Two mirrored jaws close on upright drink cans 53 to 66 mm in diameter, each pressing with about 1.1 N; this is the left one. It is clamped under a flat finger eye of 6 mm radius by an M3 screw. Taking that screw's axis and the finger's underside as datum, a peg seat 2.7 mm across and 1.5 mm deep lies 4.4 mm back along the finger, which points 41° outward from straight ahead when a 53 mm can is held. The can's axis is then about 24 mm ahead of the screw and 35 mm inward. The gripping face must carry a glued pad 2.5 mm thick and 14 mm high. Indoor use, 100 left jaws a year.

The jaw has to hold two can sizes steady with little force, so its face is a hollow curve tighter than either can. Its radius is 22 mm, or 19.5 mm over the pad, against can radii of 26.5 and 33 mm. A can therefore touches near both ends of the curve instead of rolling on one line.

It is PLA, printed solid with the curve's outline flat on the bed, so the hollow comes out smooth without supports.

A 4 mm tab with a 6 mm radius matches the finger's eye. One screw alone would let the jaw turn, so a 2.4 mm peg fits the finger's seat and fixes the angle. Ahead of the tab the body rises to 12 mm to back most of the 14 mm pad. It begins 15 mm from the screw, clear of the finger's eye. The outside slopes inward toward the tip, and the ends of the curve are rounded by 0.5 mm.

CAD program (CadQuery, mm):

```python
"""Left jaw.

The origin lies on the screw's axis at the tab's underside, 4 mm below the finger's underside.
z is up, y points outward, and x points 6.5 degrees inward from straight ahead when a 53 mm can is held.
"""

import math
import cadquery as cq


def polar(length, angle, start=(0, 0)):
    return (start[0] + length * math.cos(math.radians(angle)), start[1] + length * math.sin(math.radians(angle)))


LEAD_IN = 0.3
BUSH_BORE = 3.2
KEY_D = 2.4
KEY_H = 1.2
KEY_R = 4.4
FINGER_ANGLE = 41
FINGER_EYE_R = 6
FINGER_NECK = 4.5
JAW_ANGLE, JAW_TAB_T, JAW_H, JAW_BACK, JAW_KNEE, JAW_TIP, JAW_OUTSIDE = -6.5, 4, 12, 15, 34, 42, 3
JAW_R = 22
JAW_CENTRE = (27, -22.5)


def locating_peg():
    return cq.Workplane("XY").circle(KEY_D / 2).extrude(KEY_H).faces(">Z").edges().chamfer(LEAD_IN)


PEG = locating_peg()

tab = (
    cq.Workplane("XY")
    .circle(FINGER_EYE_R)
    .extrude(JAW_TAB_T)
    .polyline([(0, JAW_OUTSIDE), (0, -FINGER_NECK), (JAW_BACK, -3), (JAW_BACK, JAW_OUTSIDE)])
    .close()
    .extrude(JAW_TAB_T)
    .faces(">Z")
    .workplane(origin=(0, 0, 0))
    .hole(BUSH_BORE)
)

cradle = (
    cq.Workplane("XY")
    .polyline([(JAW_BACK, JAW_OUTSIDE), (JAW_BACK, -10), (JAW_TIP, -10), (JAW_TIP, -4), (JAW_KNEE, JAW_OUTSIDE)])
    .close()
    .extrude(JAW_H)
    .cut(cq.Workplane("XY").moveTo(*JAW_CENTRE).circle(JAW_R).extrude(JAW_H))
    .faces("%CYLINDER")
    .edges("|Z")
    .fillet(0.5)
)

result = (
    tab
    .union(PEG.translate((*polar(-KEY_R, FINGER_ANGLE - JAW_ANGLE), JAW_TAB_T)))
    .union(cradle)
)
```
